A drone propeller has two folding blades, each on an M6 bolt that stands up from the hub. Held only at the bottom, the bolts would bend. Please design the tie that joins them above the blades.

The bolts are 60 mm apart. Their plain 6 mm shank reaches 2.5 mm above the steel bushes on which the tie rests, and the lock nuts clamp it there. Slippery washers, 20 mm across, lie between the blades and the tie and need backing over their full width.

At 4,000 rpm the blades pull the two bolts apart with 2.3 kN each at this level. Weight up here spins, so keep it low and even. Expect spray, dust and sun. Yearly need: 12,000.

It is a tension link, so a flat strip does the job. I take 3 mm 6061-T6, with round ends and 6.1 mm holes 60 mm apart.

The washers set the width at 20 mm. Beside a hole that leaves 13.9 × 3 = 42 mm² of metal, and 2.3 kN gives 55 MPa. The bolt's plain shank bears on 6 × 2.5 mm at 153 MPa, a little over half the alloy's yield. The plate has to be thicker than those 2.5 mm, or the nut would run out of thread before it clamps.

The plate weighs about 12 g and is symmetrical about the axis, so it adds no imbalance of its own.

For 12,000 a year a compound die blanks the outline and pierces both holes in one stroke. This keeps the holes true to each other and to the edge. Tumbling takes off the burr, which would cut the soft washers, and anodising protects the surface.

CAD program (build123d, mm):

```python
"""Hub plate."""

from math import radians, tan
from build123d import *

ADD = Mode.ADD
CUT = Mode.SUBTRACT
SIDES = (1, -1)
PIVOT_R = 30
PLATE_T = 3
PIVOT_BORE = 6.1


def lean(height, draft):
    return abs(height) * tan(radians(draft))


def pegs(spots, d, z0, z1, draft=0, plane=Plane.XY, mode=ADD):
    """Round bosses, d across at z0, narrowing to z1 by the draft."""
    ends = [d / 2, d / 2 - lean(z1 - z0, draft)][::1 if z1 > z0 else -1]
    with Locations([plane.location * Pos(x, y, (z0 + z1) / 2) for x, y in spots]):
        return Cone(*ends, abs(z1 - z0), mode=mode) if draft else Cylinder(d / 2, abs(z1 - z0), mode=mode)


def holes(spots, d, z0, z1, draft=0, plane=Plane.XY):
    return pegs(spots, d, z0, z1, draft, plane, CUT)


PIVOTS = [(s * PIVOT_R, 0) for s in SIDES]

with BuildPart() as plate:
    with BuildSketch():
        SlotCenterToCenter(2 * PIVOT_R, 20)
    extrude(amount=PLATE_T)
    holes(PIVOTS, PIVOT_BORE, 0, PLATE_T)

result = plate.part
```
